This piece holds the rear bearing of a servo motor and carries its brake. Datum z = 0 is a step inside the aluminium motor housing. Behind it the housing's bore is 169 mm; ahead of it, 160.

- Bearing 6206 (30 × 62 × 16) lies from z = 0 to 16. Its outer ring must slide as the housing warms. A wave washer, 61 × 51, presses on its rear with 220 N and needs 1.4 mm of room.
- The brake, 118 across, seats at z = 20. It has a 56 mm pilot, 2.5 long, and three M5 screws on a 106 mm circle. It holds 42 N m.
- Brake, earth and resolver leads come forward past the piece, 76.5 mm from the axis and 17 mm either side of the middle.
- The motor's 4 mm² earth lead ends here in an M4 ring.

Inside the motor it is dry and warm. Make 900 a year.

Bearing and brake must share the housing's axis, so rim, bearing seat and the brake's bore are turned in one chucking. Aluminium 6061-T6 grows with the housing and keeps the press fit when warm.

The disc is 20 mm thick. Its 169.12 mm rim is pressed 0.12 mm tight against the step, which also earths the housing. The 62.05 mm seat is 17.4 mm deep: 16 for the bearing and 1.4 for the washer. A 56 mm bore behind it leaves a 3 mm ledge for the washer and centres the brake's pilot. The seat is turned to 62.04 to 62.06 mm, so that the ring slides. At 62.00 mm it could grip the bearing: the outer ring may measure a full 62, and the rim's press fit closes the seat. The housing runs on past the rim at both ends, which stiffens it, so the rim bears about 14 N/mm². That closes the seat by 2 × 62 × 1.16 × 14 / 70,000 = 0.03 mm, where 1.16 allows for the hole in the disc, and leaves the ring at least 0.01 mm of play. The brake's bore closes about as much, but the brake's screws draw its short pilot home.

Three M5 threads take the brake. Its 42 N m puts 42 / (3 × 0.053) = 264 N on each screw. Two 10 mm holes pass the leads, and an M4 thread takes the earth ring.

The part in build123d (millimetres):

```python
"""Large motor shield. Here z = 0 is the motor's mounting face; the brief's datum, the step in the housing, lies at z = 176."""

from collections import namedtuple
from dataclasses import dataclass
from functools import cache
from math import asin, cos, degrees, radians, sin
from build123d import *

LEAD_IN = 0.6
DRILL_POINT = 0.3
PITCH = {3: 0.5, 4: 0.7, 5: 0.8, 6: 1, 8: 1.25, 10: 1.5, 12: 1.75, 16: 2, 20: 2.5, 24: 3}
CLEARANCE = {3: 3.4, 4: 4.5, 5: 5.5, 6: 6.6, 8: 9, 10: 11, 12: 13.5, 16: 17.5, 20: 22, 24: 26}
SUNK_HEAD = 2.24
WAYS = {"+x": Vector(1, 0, 0), "-x": Vector(-1, 0, 0), "+y": Vector(0, 1, 0), "-y": Vector(0, -1, 0), "+z": Vector(0, 0, 1), "-z": Vector(0, 0, -1)}
PLANES = {"x": Plane.YZ, "y": Plane.XZ, "z": Plane.XY}
CUT = Mode.SUBTRACT


def on(way, x=0, y=0, z=0):
    """A place whose z axis points that way."""
    return Plane((x, y, z), x_dir=(0, 1, 0) if way[1] == "x" else (1, 0, 0), z_dir=WAYS[way]).location


def polar(r, angle, u=0, v=0):
    return u + r * cos(radians(angle)), v + r * sin(radians(angle))


def circle_of(count, d, first=0):
    return [polar(d / 2, first + 360 * k / count) for k in range(count)]


def stepped(*steps):
    """Profile corners from steps of (diameter, from, to)."""
    return [(d / 2, z) for d, *ends in steps for z in ends]


@dataclass(frozen=True)
class Drilled:
    """A drilled hole; it may be reamed to d, tapped or countersunk."""
    at: Location  # its mouth; the hole goes toward -z
    d: float
    depth: float
    tap: float = 0
    tap_depth: float = 0
    pitch: float = 0
    reamed: bool = False
    sink: float = 0


def tapped(at, d, depth, pitch=0):
    pitch = pitch or PITCH[d]
    return Drilled(at, round(d - pitch + 0.01, 1), depth + 2.5 * pitch, d, depth, pitch)


@dataclass(frozen=True)
class Screws:
    """A pattern of screws. at: the joint face, z toward the heads; grip: what lies under the heads."""
    at: Location
    points: list
    d: int
    grip: float
    length: int
    kind: str = "Screw"

    @property
    def places(self):
        return [self.at * Pos(u, v, self.grip) for u, v in self.points]

    @property
    def clear(self):
        return [Drilled(at, CLEARANCE[self.d], self.grip + 0.5, sink=round(SUNK_HEAD * self.d, 2) * (self.kind == "Sunk screw")) for at in self.places]

    @property
    def tapped(self):
        return [tapped(self.at * Pos(u, v), self.d, self.length - self.grip + 2 * PITCH[self.d]) for u, v in self.points]


@dataclass(frozen=True)
class Motor:
    """A servo motor; z = 0 is its mounting face and the body lies toward +z. Inside sizes"""
    size: str
    width: int
    notch: int
    flange: int
    housing: int
    lid: int
    spigot: int
    spigot_length: int
    circle: int
    screw: int
    tie: int
    tie_at: tuple
    stator: int
    rotor: int
    stack_length: int
    rotor_seat: int
    stub: int
    stub_length: int
    shank: int
    pin: int
    seal: tuple
    front_bearing: str
    rear_bearing: str
    wave_washer: tuple
    shield_z: int
    brake: int
    brake_length: int
    brake_seat: int

    @property
    def rear(self):
        return self.flange + self.housing

    @property
    def stack(self):
        start = self.flange + 25
        return start, start + self.stack_length

    @property
    def brake_z(self):
        return self.shield_z + BEARINGS[self.rear_bearing].width + 4

    @property
    def resolver_z(self):
        return self.brake_z + self.brake_length

    @property
    def wire_way(self):
        return self.stator / 2 - 6

    @property
    def sockets(self):
        return {use: on("+x", self.width / 2, y, self.shield_z - 16) for use, y in SOCKETS_Y.items()}

    @property
    def lead_holes(self):
        return {use: polar(self.wire_way, degrees(asin(y / self.wire_way))) for use, y in SOCKETS_Y.items()}

    @property
    def shield_bore(self):
        return BEARINGS[self.rear_bearing].outside - 6

    @property
    def shield_floor(self):
        return self.shield_z + BEARINGS[self.rear_bearing].width + WAVE_ROOM

    @property
    def cross_pin(self):
        return on("+y", 0, self.stub / 2, 10 - self.stub_length)

    @property
    def ties(self):
        u, v = self.tie_at
        return [(u, v), (u, -v), (-u, -v), (-u, v)]

    @property
    def flange_screws(self):
        return Screws(on("-z", z=self.flange), self.ties, self.tie, self.flange, self.flange + 2 * self.tie, "Sunk screw")

    @property
    def lid_screws(self):
        return Screws(on("+z", z=self.rear), self.ties, 5, self.lid, 16, "Sunk screw")

    @property
    def brake_screws(self):
        return Screws(on("+z", z=self.brake_z), circle_of(3, self.brake - 12, 60), 5, self.brake_length, self.brake_length + 8)

    @property
    def resolver_screws(self):
        return Screws(on("+z", z=self.resolver_z), circle_of(2, 46, 90), 3, 3, 8)

    @property
    def earth_screw(self):
        return Screws(on("+z", 0, self.wire_way, self.brake_z), [(0, 0)], 4, 0, 8)

    def mounting(self, at):
        return Screws(at, circle_of(4, self.circle, 45), self.screw, self.flange, 5 * round((self.flange + 1.5 * self.screw) / 5))


Bearing = namedtuple("Bearing", "bore outside width kind grams set_back", defaults=[0])  # set_back: of each face of a narrower outer ring
BEARINGS = {
    "6203": Bearing(17, 40, 12, "sealed ball", 65), "6205": Bearing(25, 52, 15, "sealed ball", 130), "6206": Bearing(30, 62, 16, "sealed ball", 200),
    "6208": Bearing(40, 80, 18, "sealed ball", 370), "6012": Bearing(60, 95, 18, "sealed ball", 420), "3204": Bearing(20, 47, 20.6, "double-row ball", 160),
    "NJ204": Bearing(20, 47, 14, "cylindrical roller", 110), "NJ1020": Bearing(100, 150, 24, "cylindrical roller", 1450),
    "32922": Bearing(110, 150, 25, "taper roller", 1250), "32928": Bearing(140, 190, 32, "taper roller", 2550), "22210": Bearing(50, 90, 28, "sealed spherical roller", 700),
    "GE50": Bearing(50, 75, 35, "sealed, PTFE-lined spherical plain", 550, 3.5)}  # ISO 12240-1
WaveWasher = namedtuple("WaveWasher", "outside bore t waves newtons")
WAVE_ROOM = 1.4
LARGE = Motor("Large", width=190, notch=42, flange=24, housing=245, lid=6, spigot=130, spigot_length=10, circle=215, screw=12, tie=8, tie_at=(83, 36),
              stator=165, rotor=110, stack_length=75, rotor_seat=48, stub=38, stub_length=36, shank=22, pin=8, seal=(38, 55, 8), front_bearing="6208", rear_bearing="6206",
              wave_washer=WaveWasher(61, 51, 0.6, 4, 220), shield_z=176, brake=118, brake_length=42, brake_seat=28)
SHIELD_TIGHT = 0.12
SEAT_PLAY = 0.05  # within 0.01; the rim's press fit takes 0.03 of it, and the bearing's outer ring must still slide
SOCKETS_Y = {"power": 17, "signal": -17}


def outline(corners):
    """A polygon; a corner's third number rounds it."""
    area = sum(a[0] * b[1] - b[0] * a[1] for a, b in zip(corners, [*corners[1:], corners[0]]))
    with BuildSketch() as sketch:
        Polygon(*[c[:2] for c in (corners if area > 0 else corners[::-1])], align=None)
        for u, v, *radius in corners:
            if radius:
                fillet(sketch.vertices().sort_by_distance((u, v, 0))[0], radius[0])
    return sketch.sketch


def spun(profile, axis="z", at=(0, 0), mode=Mode.ADD):
    """Revolves a profile of (radius, place along the axis) about the axis through at."""
    plane, way = PLANES[axis], WAYS["+" + axis]
    origin = plane.from_local_coords(at)
    return revolve(Plane(origin, x_dir=plane.x_dir, z_dir=plane.x_dir.cross(way)) * outline(profile), Axis(origin, way), mode=mode)


def eased(profile):
    """The profile with a lead-in chamfer on each square outside corner. It runs up its outside and down its inside."""
    profile = [p for p, q in zip(profile, [*profile[1:], profile[0]]) if p != q]
    corners = []
    for before, corner, after in zip([profile[-1], *profile], profile, [*profile[1:], profile[0]]):
        a, b = Vector(*corner) - Vector(*before), Vector(*after) - Vector(*corner)
        if corner[0] and abs(a.dot(b)) < 1e-6 and a.cross(b).Z > 0 and min(a.length, b.length) > 2.4 * LEAD_IN:
            corners += [tuple(Vector(*corner) + way.normalized() * LEAD_IN)[:2] for way in (-a, b)]
        else:
            corners.append(corner)
    return corners


def turned(profile):
    return spun(eased(profile))


@cache
def hole_shape(d, depth, tap, tap_depth, sink):
    mouth = max(d, tap) / 2
    wall = [(sink / 2, 0), (mouth, mouth - sink / 2)] if sink else [(mouth, 0)]
    thread = [(mouth, -tap_depth), (d / 2, -tap_depth)] if tap else []
    corners = [(0, 0), *wall, *thread, (d / 2, -depth), (0, -depth - DRILL_POINT * d)]
    return Solid.revolve(Face(Wire.make_polygon([(r, 0, z) for r, z in corners])), 360, Axis.Z)


def drill(holes):
    add([h.at * hole_shape(h.d, h.depth, h.tap, h.tap_depth, h.sink) for h in holes], mode=CUT)


def motor_shield_profile(m):
    bearing = BEARINGS[m.rear_bearing]
    return stepped((m.stator + 4 + SHIELD_TIGHT, m.shield_z, m.brake_z), (m.shield_bore, m.brake_z, m.shield_floor), (bearing.outside + SEAT_PLAY, m.shield_floor, m.shield_z))


def motor_shield_holes(m):
    return [*m.brake_screws.tapped, *m.earth_screw.tapped, *[Drilled(on("+z", *at, m.brake_z), 10, m.brake_z - m.shield_z + 1) for at in m.lead_holes.values()]]


m = LARGE

with BuildPart() as p:
    turned(motor_shield_profile(m))
    drill(motor_shield_holes(m))

result = p.part
```
